- One of two side walls by which a vessel rack hangs in a hot water bath and slides on its deck
- Datum: rack's centre at deck level; x outwards, y along the stroke, z up, mm
- Deck: from x 112, the tank's edge, to x 141.5
- Slide strip on the deck: 6 thick, x 117.7 to 145.7, with a guide leg down to z −16. Two M3 screws at x 126, y ±29 hold it and a handle; it needs ±0.4 of sideways setting
- Two spring trays, 200 wide and 186 long, tops at z −36 and −100
- Loose floor: M3 screws at y ±75, z −91, −123 or −147
- Drive fork on the outside: M3 screws at y ±52, z −53
- A push bar's face at x 108; from it a drive pin, 10 in diameter at y 0, z −13, reaches in to x 102.5; tank floor at z −200
- Carries 25 N, half the loaded rack
- Lowered in by hand; water at 80 °C, ethanol
- 600 a year

Each side hangs 25 N from the deck, and the user sees and wipes it, so I fold it from 1.5 mm 304 and polish it. One laser-cut strip, 186 mm long, does everything.

The wall stands at x 100, against the trays, which are spot-welded to it. At the top it turns outwards as a shelf over the slide strip, then down as a skirt to z −19.5, which covers the strip's guide leg. With the load taken at the deck's outer edge, the shelf bends by 25 × 41.5 N mm on 186 × 1.5²/6 = 70 mm³, or 15 MPa.

The lowest 12 mm of the wall leans in by 9 mm and leads the rack into the tank past the push bar. Handle holes are 3.8 mm for M3, which gives the 0.4 mm of setting each way. Three pairs of 3.4 mm holes give the floor its heights. The fork's screws thread into the wall itself.

The model, in build123d:

```python
"""Rack side."""

from build123d import *

T = 1
HEAVY = 1.5
PLATE = 3
WIDTH = 280
HALF = WIDTH / 2
LIP_X = HALF + 1.5
BAR_H = -13
RACK_W = 200
RACK_L = 186
RACK_H = 175
GLIDE = 6
GLIDE_LEG = 4
GLIDE_X = LIP_X + 0.2
GLIDE_SET = 0.4
RACK_TOP, SKIRT = GLIDE + HEAVY, 27
TOE = (9, 12)
FLOOR_LEVELS, FLOOR_PITCH, FLOOR_HOLE = (-84, -116, -140), 150, -7  # for tubes of 75, of 100 to 115, and for longer ones and flasks
HANDLE_L = 58
HANDLE_X = 126
FORK_SCREWS = [(-52, -40), (52, -40)]
UP = (0, 0, 1)


def fold(plane, points, t, start, end, radius=None):
    """Adds a bent strip: one face follows the points, the metal lies to their left, the bends are one thickness inside."""
    r, near = radius or t, [Vector(point) for point in points]
    lefts = [Vector(UP).cross(b - a).normalized() for a, b in zip(near, near[1:])]
    corners = list(zip(near, lefts[:1] + lefts, lefts + lefts[-1:]))
    far = [point + (before + after) * t / (1 + before.dot(after)) for point, before, after in corners]
    with BuildSketch(plane.offset(start)) as strip:
        Polygon(*near, *far[::-1], align=None)
        for (point, before, after), opposite in zip(corners[1:-1], far[1:]):
            outside, inside = (point, opposite) if before.cross(after).Z > 0 else (opposite, point)
            fillet(strip.vertices().sort_by_distance(inside)[0], r)
            fillet(strip.vertices().sort_by_distance(outside)[0], r + t)
    extrude(strip.sketch, amount=end - start)


def bore(plane, points, d, depth=PLATE):
    """Cuts round holes to that depth on both sides of the plane."""
    with Locations(plane), Locations(*points):
        Cylinder(d / 2, 2 * depth, mode=Mode.SUBTRACT)


def row(count, pitch):
    return [(i - (count - 1) / 2) * pitch for i in range(count)]


skirt, x, bottom = GLIDE_X + GLIDE_LEG + GLIDE_SET + HEAVY, RACK_W / 2, RACK_TOP - RACK_H + T
toe = [(x, bottom + TOE[1]), (x - TOE[0], bottom)]  # leads the rack into the tank and past the drive pin
with BuildPart() as side:
    fold(Plane.XZ, [(skirt, RACK_TOP - SKIRT), (skirt, RACK_TOP), (x, RACK_TOP), *toe], HEAVY, -RACK_L / 2, RACK_L / 2)
    fillet(side.edges().filter_by(GeomType.LINE).group_by(SortBy.LENGTH)[0], 3)
    bore(Plane.XY.offset(RACK_TOP), [(HANDLE_X, y) for y in row(2, HANDLE_L)], 3 + 2 * GLIDE_SET)
    bore(Plane.YZ.offset(x), [(y, z + FLOOR_HOLE) for y in row(2, FLOOR_PITCH) for z in FLOOR_LEVELS], 3.4)
    bore(Plane.YZ.offset(x), [(y, BAR_H + z) for y, z in FORK_SCREWS], 3)  # M3

result = side.part
```
